This part closes the lower front of an RF match network's case, where cooling air enters. Datum: x from the centreline, y from the front face, z from the mounting plate's underside, in mm.
- Side panels: inner faces x ±88, M4 clearance at y 11, z 40/90/300/336.
- Plate top z 8: M4 clearance at y 11, x 0/±60.
- Deck: M4 threads at z 336, x ±26/±77.
- The panel above starts at z 390.2; joining blocks have M4 threads at x ±43, z 385.25.
- An air screen behind has M4 threads at x ±62.4, z 53/131/209.
- Two M16 connector bodies pass through at x ±68, z 377.
- A 7 x 26 lamp array snaps in upright at x −20, z 363.
- Up to 130 m³/h of air enters; a 12 mm test finger must not.
- Screws are reached only from outside.
- 400 a year, no dedicated press tools.

The panel must admit air, join its neighbours and take screws from outside only. It is 2 mm 5052-H32 aluminium, turret punched with standard tools because it has 741 vent holes, then bent.

Flanges 20 mm deep run up both sides and along the bottom. They carry M4 clinch nuts, since a thread cut in the sheet itself would have under three turns (2 / 0.7).

The 3.6 mm vent holes keep the finger out and leave 741 × 10.18 = 7,500 mm² open. If all 130 m³/h came in here, it would pass at 4.8 m/s. A pitch of 5.2 mm leaves webs of 1.6 mm. Vent holes are left out round the six screen screws, as the nearest would otherwise lie partly under the screw heads.

The connector holes are 17 mm, which gives the M16 bodies 0.5 mm all round. The top edge stops at z 390, 0.2 mm below the next panel.

The model, in FreeCAD:

```python
"""Front panel."""

import math
import FreeCAD as App
import Part
from FreeCAD import Vector

X, Y, Z = Vector(1, 0, 0), Vector(0, 1, 0), Vector(0, 0, 1)
SIDES = -1, 1  # left and right, seen from the front
CLEAR = {3: 3.4, 4: 4.5, 5: 5.5, 6: 6.6}
CLINCH = {3: (4.2, 6.3, 1.5), 4: (5.4, 7.9, 2), 5: (6.4, 8.7, 2)}  # hole, body, height
WIDTH = 180
T = 2  # all sheet is bent to an inner radius of its thickness
RELIEF = 2.5 * T
LIP, EDGE = 20, 11  # a flange and its screw line, from the outer corner
HALF, INNER = WIDTH / 2, WIDTH / 2 - T
SEAM_Z = 390
DECK_Z = 325
GRILLE, GRILLE_Z = (3.6, 31, 5.2, 25, 5.2), 131
PLATE_T = 8
JACK_X = 68
JACK_Z = 377
JACK_THREAD = 16
LAMPS_AT, LAMPS_CUT = (-20, 363), (7, 26)


def seats(way, points):
    """Places on a face that looks along way."""
    return [(Vector(*p), way) for p in points]


def on_front(*points):
    return seats(-Y, [(x, 0, z) for x, z in points])


def on_sides(points, sides=SIDES):
    return [at for s in sides for at in seats(X * s, [(s * HALF, y, z) for y, z in points])]


JACKS = on_front(*[(s * JACK_X, JACK_Z) for s in SIDES])
SIDE_FRONT = on_sides([(EDGE, z) for z in (40, 90, 300, DECK_Z + EDGE)])
FRONT_DECK = on_front(*[(x, DECK_Z + EDGE) for x in (-77, -26, 26, 77)])
GRILLE_SCREWS = [(s * (GRILLE[3] - 1) * GRILLE[4] / 2, GRILLE_Z + k * (GRILLE[1] - 1) * GRILLE[2] / 2) for s in SIDES for k in (-1, 0, 1)]
FRONT_SCREEN = on_front(*GRILLE_SCREWS)
BLOCK_HOLES = [(0, s * 4.75) for s in SIDES]
FRONT_BLOCK = on_front(*[(s * 43 + x, SEAM_Z + z) for s in SIDES for x, z in BLOCK_HOLES])
PLATE_FRONT = seats(-Z, [(x, EDGE, PLATE_T) for x in (-60, 0, 60)])


def vent(pattern, u, v, without=()):
    """The holes of a staggered field about u, v; its lines run along v."""
    d, count, pitch, lines, spacing = pattern
    points = [(u + (i - (lines - 1) / 2) * spacing, v + (j - (count - 1 - i % 2) / 2) * pitch)
              for i in range(lines) for j in range(count - i % 2)]
    return pierce(on_front(*[p for p in points if all(math.dist(p, q) > 1.2 * pitch for q in without)]), d)


def flange(start, end, back, way, reach=LIP, t=T):
    """A square bend. Its outer corner runs from start to end; the sheet lies toward back, the flange toward way."""
    start, end = Vector(*start), Vector(*end)
    relief = RELIEF * t / T
    outer = 2 * t - 2 * t * math.sqrt(0.5)
    inner = 2 * t - t * math.sqrt(0.5)

    def at(u, v):
        return start + back * u + way * v

    section = Part.Wire([
        Part.Arc(at(0, 2 * t), at(outer, outer), at(2 * t, 0)).toShape(),
        Part.makePolygon([at(2 * t, 0), at(relief, 0), at(relief, t), at(2 * t, t)]),
        Part.Arc(at(2 * t, t), at(inner, inner), at(t, 2 * t)).toShape(),
        Part.makePolygon([at(t, 2 * t), at(t, reach), at(0, reach), at(0, 2 * t)]),
    ])
    return Part.Face(section).extrude(end - start)


def pierce(places, d):
    """Holes through the sheets under these seats."""
    return [Part.makeCylinder(d / 2, 4 * T, p + way * T, way * -1) for p, way in places]


def end_flanges(y, way, z0, z1):
    return [flange((s * INNER, y, z0), (s * INNER, y, z1), X * -s, way) for s in SIDES]


panel = Part.makeBox(2 * (INNER - RELIEF), T, SEAM_Z - PLATE_T - RELIEF,
                     Vector(RELIEF - INNER, 0, PLATE_T + RELIEF))
bends = end_flanges(0, Y, PLATE_T + RELIEF, SEAM_Z)
bends.append(flange((RELIEF - INNER, 0, PLATE_T), (INNER - RELIEF, 0, PLATE_T), Z, Y))
panel = panel.multiFuse(bends).removeSplitter()

holes = vent(GRILLE, 0, GRILLE_Z, GRILLE_SCREWS)
holes += pierce(FRONT_DECK + FRONT_SCREEN + FRONT_BLOCK, CLEAR[4])
holes += pierce(SIDE_FRONT + PLATE_FRONT, CLINCH[4][0])
holes += pierce(JACKS, JACK_THREAD + 1)
holes.append(Part.makeBox(LAMPS_CUT[0], 3 * T, LAMPS_CUT[1],
                          Vector(LAMPS_AT[0] - LAMPS_CUT[0] / 2, -T, LAMPS_AT[1] - LAMPS_CUT[1] / 2)))

result = panel.cut(Part.makeCompound(holes))
Part.show(result)
```
